Each arm of a drone folds about a nearly upright pin. Besides carrying load, the pin draws the fold together, so that friction keeps the arm where it is put: 0.8 N m, set at assembly from outside.

Heights from the fold's middle, z up:
- Fork: lugs from 9 to 16 and from -9 to -16. The upper bore is 7 mm. The lower has a 5 mm bronze bush with a flange up to -8.
- Arm knuckle: -8 to 8, with two lined 5 mm bushes, each 5 mm long, at its ends. A hard 0.5 mm shim lies on top.
- Disc springs: 5.2 mm bore, 3.1 mm high at their 650 N, under the lower lug.

In flight, 75 N of lift at 384 mm bends the joint. Its faces close 16 mm above the middle, and the pin holds the rest. Expect rain and detergent. 400 a year.

Lift gives 75 N x 384 mm = 28.8 N m; over 16 mm, the pin is pulled with 1.8 kN, or 900 N at each lug. From bush to lug centre is about 7 mm, so the 5 mm shank bends with 6.3 N m, about 520 MPa, and the springs' pull adds 34. That calls for hardened steel, and the weather for stainless: 420, turned with stock left, hardened to 45 HRC, then ground on both seats.

The shape makes the friction adjustable. The top is 7 mm thick and slides in the upper lug. Its shoulder at z = 8.5 lands on the shim, so tension presses the knuckle on the lower bush's flange and doesn't squeeze the fork.

A grinding wheel can't reach a sharp corner between shank and shoulder: the radius it leaves would hold the shim off the shoulder. So the shank has a relief there, 0.5 mm wide and 0.1 mm deep with corners rounded to 0.1 mm, turned before hardening. It lies within the shim, clear of the bush, where the bending has fallen to about 4 N m, or 380 MPa on the 4.77 mm that is left.

Below, an M5 thread runs from -18 to -27. The springs end at -19.1, and a lock nut 6.2 mm high leaves 1.7 mm of thread showing. A 1 mm screwdriver slot in the top holds the pin while the nut is set.

CAD program (FreeCAD, mm):

```python
"""Hinge pin."""

import FreeCAD as App
import Part
from FreeCAD import Vector

PIN_D = 5
BUSH_D = 7
FORK_GAP = 18
THRUST_T = 1
SHIM_T = 0.5
PIN_TOP = 17.5
PIN_THREAD = -18
PIN_END = -27
PIN_SLOT = 1
RELIEF_W = 0.5  # under the shim, so that a wheel can grind the shank up to the shoulder
RELIEF_DEPTH = 0.1


def turned(outside):
    """A lathe piece from its outer profile, of (diameter, z) with z rising."""
    points = [Vector(d / 2, 0, z) for d, z in [(0, outside[0][1]), *outside, (0, outside[-1][1])]]
    face = Part.Face(Part.makePolygon(points + points[:1]))
    return face.revolve(Vector(0, 0, 0), Vector(0, 0, 1), 360)


KNUCKLE_H = FORK_GAP - 2 * THRUST_T


def hinge_pin_profile():
    """z = 0 is the fold's middle. The thick end slides in the upper lug; an M5 nut on the other end draws its shoulder on to the knuckle's shim."""
    shoulder = KNUCKLE_H / 2 + SHIM_T
    return [
        (PIN_D - 1, PIN_END),
        (PIN_D, PIN_END + 0.5),
        (PIN_D, PIN_THREAD),
        (PIN_D - 0.03, PIN_THREAD),
        (PIN_D - 0.03, shoulder - RELIEF_W),
        (PIN_D - 0.03 - 2 * RELIEF_DEPTH, shoulder - RELIEF_W + RELIEF_DEPTH),
        (PIN_D - 0.03 - 2 * RELIEF_DEPTH, shoulder),
        (BUSH_D - 0.03, shoulder),
        (BUSH_D - 0.03, PIN_TOP - 0.5),
        (BUSH_D - 1, PIN_TOP),
    ]


pin = turned(hinge_pin_profile())

# the relief's two inner corners
relief_r = (PIN_D - 0.03) / 2 - RELIEF_DEPTH
corners = [e for e in pin.Edges if isinstance(e.Curve, Part.Circle) and abs(e.Curve.Radius - relief_r) < 1e-4]
pin = pin.makeFillet(RELIEF_DEPTH, corners)

# a screwdriver holds it while the nut is set
slot = Part.makeBox(2 * BUSH_D, PIN_SLOT, PIN_SLOT, Vector(-BUSH_D, -PIN_SLOT / 2, PIN_TOP - PIN_SLOT))
pin = pin.cut(slot)

result = pin
Part.show(result)
```
